- Closes the electronics box on the front of a water cannon, and carries a push button and two signal lights.
- Datum: centre of the box's front rim; x along the box, y up, z outward.
- Rim: 190 x 92 mm, corners of 8 mm radius, with M4 threads at x ±88, y ±39.
- Screws: four ISO 7380 M4 x 12, with button heads up to 7.6 mm across and 2.2 mm high.
- A sponge gasket, 3 mm thick, lies on the rim. Spacers at the four screws stop the lid's back at z 2, so the gasket is squeezed by 1 mm. It pushes back with about 200 N in all (estimated).
- Button: M16 x 1, 12 mm of thread, 24 mm head, at x 18, y -8.
- Lights: M6 x 0.75, 10 mm of thread, at x -22, y 8 and x 62, y 6.
- Jets of water, short immersion, knocks from hose couplings.
- 120 a year.

Sealing depends on how little the lid bows between screws 176 mm apart. A 6 mm aluminium plate, loaded evenly with the gasket's 200 N and carried only at its ends, bows by about 0.12 mm. The gasket is squeezed by 1 mm, so it stays tight in the middle.

The same 6 mm lets button and lights screw straight into the plate: six turns for the M16 x 1, eight for the M6 x 0.75. No nuts are needed. These parallel threads don't keep water out, so the heads of button and lights are bedded on polyurethane sealant.

Milling from flat bar suits a flat plate with a few holes, and 6061-T6 can be anodised against the wet. The outline follows the rim, 190 x 92 mm with 8 mm corners. The front edge has a 2 mm chamfer, so a coupling glances off it. The four screw holes are counterbored 3 mm deep and 8 mm wide, which leaves the largest screw heads 0.2 mm all round. A 7.5 mm counterbore would be 0.1 mm too narrow for them. A shallow pocket, 14 x 34 mm and 2 mm deep, lies at the left end.

The part in CadQuery (millimetres):

```python
"""Control lid. z runs outward from its back, which lies 2 mm in front of the box's rim."""

import cadquery as cq

CLEAR = {3: 3.4, 4: 4.5, 5: 5.5, 6: 6.6, 8: 9, 10: 11, 12: 13.5, 16: 17.5}
BOX_SIZE = (190, 92, 34)
LID_T = 6
LID_SCREWS = (176, 78)
LID_BUTTON, LID_LIGHTS, LID_RECESS_AT, LID_RECESS = (18, -8), [(-22, 8), (62, 6)], (-68, -6), (14, 34, 2)


def lid_recess():
    return (
        cq.Workplane("XY", origin=(*LID_RECESS_AT, LID_T))
        .rect(*LID_RECESS[:2])
        .extrude(-LID_RECESS[2])
        .edges("|Z")
        .fillet(5.5)
    )


lid = (
    cq.Workplane("XY")
    .box(*BOX_SIZE[:2], LID_T, centered=(True, True, False))
    .edges("|Z")
    .fillet(8)
    .faces(">Z")
    .chamfer(2)
    .faces(">Z")
    .workplane(origin=(0, 0, LID_T))
    .rect(*LID_SCREWS, forConstruction=True)
    .vertices()
    .cboreHole(CLEAR[4], 8, 3)  # M4 button heads measure up to 7.6
    .faces(">Z")
    .workplane(origin=(0, 0, LID_T))
    .pushPoints([LID_BUTTON])
    .hole(16)
    .faces(">Z")
    .workplane(origin=(0, 0, LID_T))
    .pushPoints(LID_LIGHTS)
    .hole(6)
    .cut(lid_recess())
)

result = lid
```
